A gripper's air cylinder needs a plug at its rear end that seals 0.7 MPa and also stops the piston. It sits in a 65 H9 seat, 4.2 mm long, between a shoulder and a DIN 472 ring whose lugs reach in to a 53 mm circle. Counting from the ring's inner face toward the piston, the piston must stop when the flat floor of its dish, 40 mm across and 3 mm deep, is at 8.5 mm; behind the ring, a mounting plate comes as near as -3 mm. The seal is a 62 x 1.5 O-ring, air pushes the plug onto the ring with up to 2,320 N, the piston lands on it with up to 2,041 N once a second, and the yearly need is 1,000.

Everything here is round and the load is modest, so the plug is turned from 6061-T6 in two chuckings and anodised.

The rim is 4 mm thick, which leaves 0.2 mm of end play in the seat. Its O-ring groove is 2 mm wide, with 1 mm of metal on each side, and squeezes the cord by 20%.

On the piston's side a boss 36 mm across and 4.5 mm high enters the dish and meets its floor at 8.5 mm. The piston's rim then stays 1.5 mm clear of the cap, so air can get behind it.

At the back a 44 mm hub passes inside the ring's lugs and stands 2 mm out, 1 mm short of the mounting plate. Boss and hub make the middle 10.5 mm thick. Under the air alone, even a plain 4 mm disc would see only 1.24 × 0.7 × (32.5 / 4)² = 57 MPa.

The part in CadQuery (millimetres):

```python
"""Rear cap."""

import cadquery as cq

EDGE, LEAD = 0.3, 0.5
SEAT_D = 65
CAP_T = 4
CAP_PLAY = 0.12  # to the middle of d8, in the seat of H9
CAP_HUB_D, CAP_HUB_H = 44, 2
CAP_STOP_D, CAP_STOP_H = 36, 4.5
CAP_GLAND_D = 62.6
CAP_GLAND_W = 2
CAP_OD = SEAT_D - CAP_PLAY


# z from the face that lies on the retaining ring
r, hub, stop = CAP_OD / 2, CAP_HUB_D / 2, CAP_STOP_D / 2
land, top = (CAP_T - CAP_GLAND_W) / 2, CAP_T + CAP_STOP_H
rear = [(0, -CAP_HUB_H), (hub - LEAD, -CAP_HUB_H), (hub, LEAD - CAP_HUB_H), (hub, 0), (r - EDGE, 0), (r, EDGE)]
rim = [(r, land), (CAP_GLAND_D / 2, land), (CAP_GLAND_D / 2, CAP_T - land), (r, CAP_T - land)]
front = [(r, CAP_T - EDGE), (r - EDGE, CAP_T), (stop, CAP_T), (stop, top - LEAD), (stop - LEAD, top), (0, top)]
cap = cq.Workplane("XZ").polyline(rear + rim + front).close().revolve(360, (0, 0), (0, 1))

result = cap
```
